- Rear half of a toy robot's head. It closes the head and carries the speaker. 200,000 a year.
- Datum: neck axis and floor; y runs rearward from the seam at y = 0.
- Front half: an oval rim 117 wide, z 139 to 222, with a lip 0.7 high, 0.75 to 1.47 under the skin. Its four screw bosses end ahead of the seam: at (±37, z 204.5), y -12.5, and (±36, z 153.5), y -14.2. Each has a 4.6 spigot, 1 high, for a 2.3 tapping screw.
- Speaker: 28 across, at z 180, facing back.
- Neck tube: 14.2 across, with a flange 22 x 18 x 2.6 from z 142.
- Collar, under the head: the head turns on its lip, 15.4 across, with its top at z 137.85.
- Ears: 30 across, axis z 179, inner ends at x ±50, each with two tabs 8 x 1.2, above and below, out to 17.1 from its axis.
- Crown: opening 43 wide, reaching y 31; tabs 8 x 2 at z 213.3, out to x ±25.5; over this half two feet, at (±11.5, y 18), that end at z 208.8.
- A 70 N pull on the head puts 35 N on this half at the neck flange.

The front's bosses stop 12.5 and 14.2 mm short of the seam, so this half has to reach for them. Four tubes run forward past the parting. Each ends in a 4.8 mm socket for the spigot, and a 5 mm well takes the screw head down to 2.5 mm from the boss.

I mould it in ABS with a 1.5 mm wall, drawn straight back. Outside, the tubes have 1° of draft because they are long. A step 0.8 mm deep round the rim takes the front's lip and keeps the halves in line.

Neck, ears and crown all cross the seam, so none needs a screw: notched ribs hold the neck flange, the ear bars and the crown's tabs once the halves close. Two more ribs stand under the crown itself.

The speaker drops into a ring with a 28.1 mm bore, 2.5 mm deep, and is cemented. Behind it are 19 sound holes of about 2 mm. Most rib and tube roots have 0.4 mm fillets, small enough to add little to the sinks outside. Sinks will still show: draft thickens the ribs from 1.1 mm at the seam to as much as 1.8 mm at the shell, more than the wall. That spoils the looks, not the strength. Thinner ribs won't cure it: ribs this deep need at least 0.5° of draft to leave the mould, and even from 0.8 mm at the seam that makes them 1.4 mm at the shell. So the moulds of both head halves should get a fine spark-eroded texture outside, which masks shallow sinks; the skin's 2° of draft allows it.

The part in FreeCAD (millimetres):

```python
"""Head rear."""

import math
import FreeCAD as App
import Part
from FreeCAD import Vector

LEFT, RIGHT = 1, -1
XY = App.Placement()  # depth counts up, to the front, to the left
XZ = App.Placement(Vector(0, 0, 0), App.Rotation(Vector(1, 0, 0), 90))
YZ = App.Placement(Vector(0, 0, 0), App.Rotation(Vector(1, 1, 1), 120))


def both(half):
    """A closed outline from its right half, bottom to top."""
    return half + [(-p[0], *p[1:]) for p in reversed(half) if p[0]]


def pair(*points):
    """Each point and its mirror image."""
    return [(k * p[0], *p[1:]) for p in points for k in (-1, 1)]


def sin(angle):
    return math.sin(math.radians(angle))


def cos(angle):
    return math.cos(math.radians(angle))


def tan(angle):
    return math.tan(math.radians(angle))


WALL, RIB, DRAFT, DEEP_DRAFT, SKIN_DRAFT, SHUT_OFF, GAP, RELIEF = 1.5, 1.2, 0.6, 1, 2, 3, 0.15, 0.5
THROUGH = 2.5
SPIGOT_D, SPIGOT_H, WELL_D, SEAT = 4.6, 1, 5, 2.5
THIN_RIB = 1.1
BOSS_L = 10
ROOT_FILLET = 0.4  # at the roots of ribs and bosses
REBATE = (0.67, 2)
REBATE_H = 0.8
LOFT_ANGLES = (0, 6, 13, 21, 29, 37, 45, 53, 61, 69, 76, 82, 87)  # of the sections, from outline to summit
HEAD = ((0, 180), 44, both([(0, 139, 2.35), (17, 139.7, 2.35), (34.5, 143.3, 2.35), (46.5, 150.2, 2.3), (54.3, 161, 2.3), (58.5, 179, 2.3),
                            (56, 193, 2.3), (48, 204.8, 2.3), (36, 213.7, 2.35), (19, 220, 2.4), (0, 222, 2.4)]))
FOREHEAD = both([(18, -37.3, 4), (24.5, -24, 20), (31.5, -6, 12), (31.8, 0, 0), (31.5, 6, 12), (24.5, 24, 20), (18, 37.3, 4)])
CROWN = both([(0, -32, 30), (12.5, -28, 4), (15, -18, 12), (21, -7, 8), (21.2, 0, 0), (20.9, 14, 5), (15, 22, 8), (12.5, 28, 4), (0, 32, 30)])
CROWN_TAB = (25.5, 213.3)
CROWN_FOOT_X, CROWN_FOOT_Y, CROWN_FOOT_Z = 11.5, 18, 208.8  # the crown stands on two ribs in each half of the head
TAB_W, TAB_T, PANEL_GAP = 8, 2, 0.25
EAR_Z, EAR = 179, (15, 50)  # radius, inner end
CAP_BAR_W = 8
HEAD_SCREWS = pair((37, 204.5, 22.5), (36, 153.5, 24.2))  # with the pilot's depth
SPEAKER_Z, SPEAKER_D, SPEAKER_SEAT = 180, 28, 39
NECK_Z = 138
NECK_RING_D = 23
NECK_D = 14.2
NECK_FLANGE = (22, 18)
NECK_FLANGE_T = 2.6
NECK_FLANGE_Z = 142


def spline(points, ways, parameters):
    """A smooth cubic curve through points, with the given derivatives at its two ends."""
    steps = [b - a for a, b in zip(parameters, parameters[1:])]
    count = len(steps)
    sweep = [(0, ways[0])]
    for k in range(1, count):
        a, b = steps[k - 1], steps[k]
        factor, slope = sweep[-1]
        pull = (points[k] - points[k - 1]) * (3 * b / a) + (points[k + 1] - points[k]) * (3 * a / b)
        pivot = 2 * (a + b) - b * factor
        sweep.append((a / pivot, (pull - slope * b) * (1 / pivot)))
    slopes = [ways[1]]
    for factor, slope in reversed(sweep[1:]):
        slopes.append(slope - slopes[-1] * factor)
    slopes = [ways[0]] + slopes[::-1]

    poles = [points[0], points[0] + slopes[0] * (steps[0] / 3)]
    for k in range(1, count):
        low = points[k] + slopes[k] * (steps[k] / 3)
        high = points[k + 1] - slopes[k + 1] * (steps[k] / 3)
        poles.append(low - (high - low) * (steps[k - 1] / steps[k]))
    poles += [points[-1] - slopes[-1] * (steps[-1] / 3), points[-1]]
    curve = Part.BSplineCurve()
    curve.buildFromPolesMultsKnots(poles, [4] + [1] * (count - 1) + [4], parameters, False, 3)
    return curve.toShape()


def pillow(form, inset=0, past=0):
    """The rear half of a sculpted body, lofted from its outline to its summit. inset moves its skin inward; past carries it beyond the parting."""
    summit, high, corners = form
    high, count = high - inset, min(2 * len(corners), 32)
    points = [Vector(*p) for p in corners]
    way = (points[1] - points[0]).normalize() + (points[0] - points[-1]).normalize()
    way.normalize()
    points.append(points[0])
    parameters = [0.0]
    for a, b in zip(points, points[1:]):
        parameters.append(parameters[-1] + (b - a).Length)
    rim = spline(points, [way, way], parameters)
    rays = []
    for k in range(count):
        at = rim.getParameterByLength(rim.Length * k / count)
        p, t = rim.valueAt(at), rim.tangentAt(at)
        rays.append((Vector(p.x, p.y, 0) + Vector(-t.y, t.x, 0).normalize() * inset - Vector(summit[0], summit[1], 0), p.z))
    sections, half = [], count // 2
    for angle in LOFT_ANGLES:
        ring = []
        for ray, n in rays:
            out, up = (v / (cos(angle) ** n + sin(angle) ** n) ** (1 / n) for v in (cos(angle), sin(angle)))
            up = 1 if angle == LOFT_ANGLES[-1] else up
            out *= 1 - tan(SKIN_DRAFT) * up * high / ray.Length
            ring.append(Vector(summit[0] + ray.x * out, up * (high + past) - past, summit[1] + ray.y * out))
        ways = [((ring[k + 1] - ring[k - 1]) * 8 - (ring[k + 2] - ring[k - 2])) * (1 / 12) for k in (0, half)]
        arcs = (ring[:half + 1], ways), (ring[half:] + ring[:1], ways[::-1])
        sections.append(Part.Wire([spline(*arc, [float(k) for k in range(half + 1)]) for arc in arcs]))
    return Part.makeLoft(sections, True, False, False, 8)


def outline(points, grow, z):
    """A flat wire at height z through corners (x, y, radius), grown all round."""
    corners = [(Vector(p[0], p[1], z), p[2]) for p in points]
    bends = []
    for k, (p, r) in enumerate(corners):
        a, b = (p - corners[k - 1][0]).normalize(), (corners[(k + 1) % len(corners)][0] - p).normalize()
        half = math.atan2(a.cross(b).z, a.dot(b)) / 2
        out = Vector((a + b).y, -(a + b).x, 0).normalize()
        p, r = p + out * (grow / math.cos(half)), max(r + math.copysign(1, half) * grow, 0) if r else 0
        reach = r * abs(math.tan(half))
        bends.append((p - a * reach, p - out * math.copysign(r / math.cos(half) - r, half), p + b * reach))
    edges = []
    for (start, middle, end), following in zip(bends, bends[1:] + bends[:1]):
        if (end - start).Length > 1e-4:
            edges.append(Part.Arc(start, middle, end).toShape())
        if (following[0] - end).Length > 1e-4:
            edges.append(Part.LineSegment(end, following[0]).toShape())
    return Part.Wire(edges)


def rod(plane, at, d, start, end, draft=0):
    """A round feature, d across at depth start; it widens toward depth end by draft."""
    way, length = math.copysign(1, end - start), abs(end - start)
    if draft:
        solid = Part.makeCone(d / 2, d / 2 + length * tan(draft), length)
    else:
        solid = Part.makeCylinder(d / 2, length)
    turn = App.Rotation(Vector(0.8, 0.6, 0), Vector(-0.6 * way, 0.8 * way, 0), Vector(0, 0, way), "ZXY")
    solid.Placement = plane * App.Placement(Vector(at[0], at[1], start), turn)
    return solid


def rib(at, w, h, start=-0.5, end=45):
    """A rib from the parting to the shell."""
    x0, x1, z0, z1 = at[0] - w / 2, at[0] + w / 2, at[1] - h / 2, at[1] + h / 2
    grow = (end - start) * tan(DRAFT)
    return Part.makeWedge(x0, start, z0, z0 - grow, x0 - grow, x1, end, z1, z1 + grow, x1 + grow)


def notch(at, w, h, depth):
    """A straight notch from beyond the parting."""
    return Part.makeBox(w, depth + 1, h, Vector(at[0] - w / 2, -1, at[1] - h / 2))


def join(shape, tools):
    return shape.fuse(tools).removeSplitter()


def stand(room, features, radius=ROOT_FILLET):
    """In the room: ribs or bosses, with fillets at their roots."""
    for feature in features:
        old = Part.makeCompound(room.Edges + feature.Edges)
        box = feature.BoundBox
        box.enlarge(0.01)
        room = room.cut(feature)
        roots = []
        for edge in room.Edges:
            middle = edge.valueAt((edge.FirstParameter + edge.LastParameter) / 2)
            # a root is a new edge, where the feature meets the room's skin
            if middle.y > 0.1 and box.isInside(middle) and old.distToShape(Part.Vertex(middle))[0] > 1e-3:
                roots.append(edge)
        room = room.makeFillet(radius, roots)
    return room


def well_tubes(points):
    """The walls of the screw wells, from the parting to the shell."""
    return [rod(XZ, p, WELL_D + 2 * RIB + 2 * (p[2] - BOSS_L) * tan(DEEP_DRAFT), 0.5, -45, DEEP_DRAFT) for p in points]


def well_ends(piece, points):
    """The tubes' ends, each with a socket for its boss, and then the wells."""
    ends, wells = [], []
    for p in points:
        deep = p[2] - BOSS_L  # where the rear half's long well meets a short boss of the front half
        ends.append(rod(XZ, p, WELL_D + 2 * RIB - 0.1, deep, 0, DEEP_DRAFT))
        wells += [rod(XZ, p, WELL_D, deep - SEAT, deep - 70, DRAFT),
                  rod(XZ, p, SPIGOT_D + 0.2, deep + 0.5, deep - SPIGOT_H),
                  rod(XZ, p, THROUGH, deep, deep - SEAT - 1)]
    return join(piece, ends).cut(wells)


def seam_rebate(room, form):
    """In the room: the step that takes the other half's lip."""
    outer, inner = (min(pillow(form, inset).Faces, key=lambda face: face.CenterOfMass.y)
                    .translated(Vector(0, -0.4, 0)).extrude(Vector(0, REBATE_H + 0.4, 0)) for inset in REBATE)
    return join(room, [outer.cut(inner)])


def cap_seat(room, v, cap):
    """In the room: the hole of a side cap at each end of x, and notched ribs that trap its bar."""
    r, inner = cap
    for k in (LEFT, RIGHT):
        room = join(room, [rod(YZ, (0, v), 2 * (r + GAP), k * (inner - 1), k * 70)])
        for end in (v - r - 1.4, v + r + 1.4):
            room = room.cut(rib((k * (inner + 2.9), end), 12, THIN_RIB).cut(
                notch((k * (inner + RIB / 2), end), RIB + 0.2, 3, CAP_BAR_W / 2 + 0.15)))
    return room


def panel_seat(room, points, tab):
    """In the room: the window of a top panel, and notched ribs that trap its tabs."""
    tip, z = tab
    grow = PANEL_GAP - 7 * tan(SHUT_OFF)
    window = Part.makeLoft([outline(points, grow + 21 * tan(SHUT_OFF), z - 9), outline(points, grow, z + 12)], True, True)
    room = join(room, [window])
    return stand(room, [rib((x, z + 3), THIN_RIB, 13).cut(notch((x, z + TAB_T / 2), 3, TAB_T + 0.2, TAB_W / 2 + 0.3))
                        for x, _ in pair((tip - 1.2, 0))])


def head_skin():
    skin = pillow(HEAD)
    leaning = App.Placement(Vector(0, 0, NECK_Z), App.Rotation(Vector(1, 0, 0), SHUT_OFF))
    ring = rod(leaning, (0, 0), NECK_RING_D, 0, 6)  # its face leans for draft
    skin = join(skin, [ring.common(Part.makeBox(600, 200, 600, Vector(-300, 0, -300)))])
    forehead = Part.Face(outline(FOREHEAD, 0, 200)).extrude(Vector(0, 0, 30))
    return join(skin, [forehead.common(pillow(HEAD, -RELIEF))])


def head_room():
    room = pillow(HEAD, WALL, 1)
    room = panel_seat(room, CROWN, CROWN_TAB)
    crest = CROWN_FOOT_Z - 0.05 - 3 * tan(DRAFT)
    room = stand(room, [rib(p, THIN_RIB, 10, CROWN_FOOT_Y - 3) for p in pair((CROWN_FOOT_X, crest - 5))])
    # speaker seat and sound holes
    at = (0, SPEAKER_Z)
    seat = rod(XZ, at, SPEAKER_D + 2.6, 2.5 - SPEAKER_SEAT, -50, DRAFT)
    seat = seat.cut(rod(XZ, at, SPEAKER_D + 0.1, -SPEAKER_SEAT, -30, DRAFT))
    seat = seat.cut(rod(XZ, at, SPEAKER_D - 2, -30, -51, -DRAFT))
    room = stand(room, [seat])
    room = join(room, [rod(XZ, (r * sin(k * 360 / n), SPEAKER_Z + r * cos(k * 360 / n)), 2.2, -35, -50, -DRAFT)
                       for r, n in ((0, 1), (5.5, 6), (10.5, 12)) for k in range(n)])
    room = stand(room, well_tubes(HEAD_SCREWS))
    room = cap_seat(room, EAR_Z, EAR)
    room = stand(room, [rib(p, THIN_RIB, 13) for p in pair((NECK_FLANGE[0] / 2 - 2, NECK_FLANGE_Z + 4))])  # ribs that key the neck's flange
    room = join(room, [notch((0, NECK_FLANGE_Z + NECK_FLANGE_T / 2), NECK_FLANGE[0], NECK_FLANGE_T + 0.2, NECK_FLANGE[1] / 2 + 0.1),
                       rod(XY, (0, 0), NECK_D + 0.15, NECK_Z - 2, NECK_Z + 4)])
    return seam_rebate(room, HEAD)


piece = head_skin().cut(head_room())
piece = well_ends(piece, HEAD_SCREWS)

result = piece
Part.show(result)
```
